Along each side of an electronics case, the cover's skirt meets the side panel in an open seam. This part backs the seam and carries the ends of three cross brackets with circuit boards, about 5 N in all. The same piece should fit left and right.
- Datum: the case wall's inner face (x 0, inside is negative), middle of the screw rows (y 0, which is 7.5 behind the middle of the case), and z 0 at 1.2 below the brackets.
- Seam at z 20.2 to 20.5.
- M3 screws through the wall (y,z): (±61,30) (±183,30) (±61,13.5).
- Brackets: M3 screws from above at x -8.8, y 0 and ±114.
- Cable holders that snap into 4.8 holes at (x,y) (-32.8,57) and (-18.8,57).
- Chassis flanges fill the wall beyond y ±176, up to z 19.5.
- The cover's bend starts at z 37.6; the cover ends at y 194.
- 3,000 a year.

An angle does both jobs: its upright leg covers the seam, all but the ends, and its ledge carries the brackets. It is cut and folded from 1.2 mm galvanised steel, which needs no paint inside the case.

The leg is 36.5 mm high, which puts a row of cover screws above the seam and side screws below it, and stops 1.1 mm under the cover's bend. All six have M3 threads in extruded collars, 2.3 mm deep, because no hand can hold a nut there once the case is closed.

The ledge is 15 mm wide, with 4.2 mm holes for clinch nuts under the brackets. At one place a 16 mm wide tab reaches in to 39 mm for the cable holders.

The lower part is cut away over 18 mm at each end, which clears the chassis flanges by 2 mm. The cut rises to the skirt's edge at z 20.5, so beyond y ±174 nothing backs the seam: it stays an open slit 0.3 mm wide, too narrow for a finger or a screwdriver. The screw pattern is symmetrical about the middle, so the piece turned end for end fits the other side.

The model, in FreeCAD:

```python
"""Rail. Backs the seam between cover and side, and carries the cross brackets."""

import FreeCAD as App
import Part
from FreeCAD import Vector

T, R = 1.2, 1.2  # sheet, inside bend radius
HALF = 98
INNER = HALF - T
SKIRT = 104.5
COLLAR = 1.1
POST = 4.2
SCREW_Y, COVER_Z, SIDE_Z = [26 + 122 * i for i in range(4)], 114, 97.5
COVER_SCREWS, RAIL_SCREWS = [(y, COVER_Z) for y in SCREW_Y], [(y, SIDE_Z) for y in SCREW_Y[1:3]]
RAIL_Z, RAIL_TOP, RAIL_FOOT, RAIL_L, RAIL_NOTCH = 84, 120.5, 15, 384, 18
RAIL_Y = (SCREW_Y[0] + SCREW_Y[-1]) / 2
BRACKET_Y = [-114, 0, 114]
BRACKET_X = 88
SADDLE_X = (-64, -32, 24, 64)
SNAP_HOLE = 4.8
RAIL_TAB, RAIL_TAB_Y = (39, 16), 57  # carries a ribbon clamp on the left and a mains saddle on the right
RAIL_CLAMP_X = 78


def folded(start, corner, end, t=T, r=R):
    """Section of a bent sheet, from the corners of its middle line."""
    u = (start - corner).normalize()
    v = (end - corner).normalize()
    middle = (u + v).normalize()
    centre = corner + (u + v) * (r + t / 2)

    def bend(radius):
        return [centre - v * radius, centre - middle * radius, centre - u * radius]

    outer, inner = bend(r + t), bend(r)
    start_out, start_in = start - v * (t / 2), start + v * (t / 2)
    end_out, end_in = end - u * (t / 2), end + u * (t / 2)
    edges = [
        Part.LineSegment(start_out, outer[0]).toShape(),
        Part.Arc(*outer).toShape(),
        Part.LineSegment(outer[2], end_out).toShape(),
        Part.LineSegment(end_out, end_in).toShape(),
        Part.LineSegment(end_in, inner[2]).toShape(),
        Part.Arc(*reversed(inner)).toShape(),
        Part.LineSegment(inner[0], start_in).toShape(),
        Part.LineSegment(start_in, start_out).toShape(),
    ]
    return Part.Face(Part.Wire(edges))


def holes(part, places, d, depth=T, axis=Vector(0, 0, 1)):
    return part.cut([Part.makeCylinder(d / 2, 2 * depth, p - axis * depth, axis) for p in places])


def collars(part, places, d=3):
    """Extruded and tapped holes, nearly as long as a nut; the collar stands behind the sheet."""
    part = part.fuse([Part.makeCylinder((d + T) / 2, T + COLLAR, p, Vector(-1, 0, 0)) for p in places])
    return holes(part.removeSplitter(), places, d, T + COLLAR, Vector(1, 0, 0))


section = folded(
    Vector(-T / 2, -RAIL_L / 2, RAIL_TOP - RAIL_Z),
    Vector(-T / 2, -RAIL_L / 2, T / 2),
    Vector(-RAIL_FOOT, -RAIL_L / 2, T / 2),
)
rail = section.extrude(Vector(0, RAIL_L, 0))
rail = rail.cut([
    Part.makeBox(2 * RAIL_FOOT, 2 * RAIL_NOTCH, SKIRT - RAIL_Z,
                 Vector(-RAIL_FOOT, s * RAIL_L / 2 - RAIL_NOTCH, 0))
    for s in (-1, 1)
])
tab = Part.makeBox(RAIL_TAB[0] - RAIL_FOOT, RAIL_TAB[1], T,
                   Vector(-RAIL_TAB[0], RAIL_TAB_Y - RAIL_TAB[1] / 2, 0))
rail = rail.fuse(tab).removeSplitter()
rail = holes(rail, [Vector(x - INNER, RAIL_TAB_Y, 0) for x in (SADDLE_X[-1], RAIL_CLAMP_X)], SNAP_HOLE)
rail = collars(rail, [Vector(0, y - RAIL_Y, z - RAIL_Z) for y, z in COVER_SCREWS + RAIL_SCREWS])
rail = holes(rail, [Vector(BRACKET_X - INNER, y, 0) for y in BRACKET_Y], POST)

result = rail
Part.show(result)
```
